This is the lid of a motorised toilet. It covers the seat and swings up on two arms. Volume: 20 a year, without mould tools.

Distances run forward from the hinge axis; the body's flat top is 12 mm above that axis.
- Body top: D-shaped, about 378 mm wide, nose at 538 mm. The shut lid rests on it.
- Seat: 7 mm high, 325 mm wide, from 107 to 525 mm, following the same D. Its oval opening, 284 × 164 mm, is centred at 310 mm.
- Fixed cover behind: 12 mm thick, front edge at 50 mm.
- Arm tabs lie level with the body's top, with 4.5 mm holes at 66 and 84 mm, on lines 61 mm left and 92 mm right of the middle. They are screwed from below.
- The motor gives 5 N m.

A 150 kg person may sit on the shut lid. It is wiped with disinfectant, so the top should be smooth, without screws.

With no mould, the lid is routed from 12 mm ABS sheet, the same thickness as the cover behind it, so their tops lie level. The rear edge leaves a 5 mm gap to that cover.

The underside is hollowed for the seat. A 12 mm rim stays at full depth and rests on the body. The pocket is 8.5 mm deep, 1.5 mm above the seat, and 3 mm clear round it. A sitter therefore presses the 3.5 mm skin down onto the seat, which then helps to carry.

Over the seat's opening nothing supports the skin. There the pocket is only 4.5 mm deep, which leaves an oval 7.5 mm thick: (7.5 / 3.5)² = 4.6 times the bending strength. That holds for the oval alone. It ends 3 mm inside the opening, and the seat's edge is rounded by 4 mm, so a ring of 3.5 mm skin, 7 mm wide, still spans free round it. This ring carries all that the oval bears, and is the weak spot. A proof load on the oval still has to confirm that both hold.

The rear 49 mm stays solid for four threaded inserts. Their holes are 9.5 mm deep and don't show on top.

The lid weighs about 0.9 kg, 240 mm from the hinge, so it needs 2.1 of the motor's 5 N m.

The model, in build123d:

```python
"""Lid. Hollowed for the seat; over the seat's opening it stays thicker, and bears a sitter.

The nose points to -x. The hinge axis lies at x = 155, z = -12; z = 0 is the lid's underside, on the body's top.
"""

import math
from build123d import *

SIDES = (-1, 1)  # left, right
INSERT = {4: 5, 5: 6}  # holes for threaded inserts
PLATE_L = 815
ARC_ENDS = (42, 74, 90)
LID_LINE = (-385, 68, 282, 1640)
LID_T = 12
LID_END = 100
LID_RIM = 12
LID_POCKET = 8.5
LID_PLAY = 3
LID_EDGE, LID_ISLAND = 1, 4.5  # a chamfer that spares the skin, and the depth over the seat's opening
SEAT_END = 48
SEAT_R = 40
SEAT_X = -155
SEAT_HOLE = (142, 82)
HINGE_X = 155
ARM_Y = 75
ARM_T = 3
ARM_HOLES = [(-84, 17), (-66, 17)]
ARM_AT = (-ARM_Y - ARM_T, ARM_Y)


def polar(r, angle):
    return r * math.cos(math.radians(angle)), r * math.sin(math.radians(angle))


CUT = Mode.SUBTRACT


def boss(d, span, at=((0, 0),), on=Plane.XY, mode=Mode.ADD):
    with Locations(*[on.location * Pos(*p, sum(span) / 2) for p in at]):
        Cylinder(d / 2, abs(span[1] - span[0]), mode=mode)


def hole(d, span, at=((0, 0),), on=Plane.XY):
    boss(d, span, at, on, CUT)


def egg(line, rear, inset=0, on=Plane.XY, corner=0):
    """The toilet's D-shaped plan: three tangent arcs a side, cut square at the rear."""
    with BuildSketch(on) as sketch:
        with BuildLine():
            for side in SIDES:
                point = Vector(line[0] + inset, 0)
                for radius, a, b in zip(line[1:], (0, *ARC_ENDS), ARC_ENDS):
                    centre = point - Vector(*polar(radius - inset, 180 - side * a))
                    ThreePointArc(point, centre + Vector(*polar(radius - inset, 180 - side * (a + b) / 2)), point := centre + Vector(*polar(radius - inset, 180 - side * b)))
                Line(point, (PLATE_L / 2, point.Y))
            Line((PLATE_L / 2, point.Y), (PLATE_L / 2, -point.Y))
        make_face()
        split(bisect_by=Plane.YZ.offset(rear), keep=Keep.BOTTOM)
        if corner:
            fillet(sketch.vertices().group_by(Axis.X)[-1], corner)
    return sketch.sketch


def seat_plan(grow=0):
    return egg(LID_LINE, SEAT_END + grow, LID_RIM + LID_PLAY - grow, corner=SEAT_R + grow)


LID_INSERTS = [(HINGE_X + x, y + v) for y in ARM_AT for x, v in ARM_HOLES]
INSERT_DEPTH = 9.5

with BuildPart() as lid:
    extrude(egg(LID_LINE, LID_END), LID_T, dir=(0, 0, 1))
    chamfer(lid.edges().group_by(Axis.Z)[-1], LID_EDGE)
    with BuildSketch():
        add(seat_plan(LID_PLAY))
        with Locations((SEAT_X, 0)):
            Ellipse(*(half - LID_PLAY for half in SEAT_HOLE), mode=CUT)
    extrude(amount=LID_POCKET, dir=(0, 0, 1), mode=CUT)
    extrude(seat_plan(LID_PLAY), LID_ISLAND, dir=(0, 0, 1), mode=CUT)
    hole(INSERT[4], (0, INSERT_DEPTH), LID_INSERTS)

result = lid.part
```
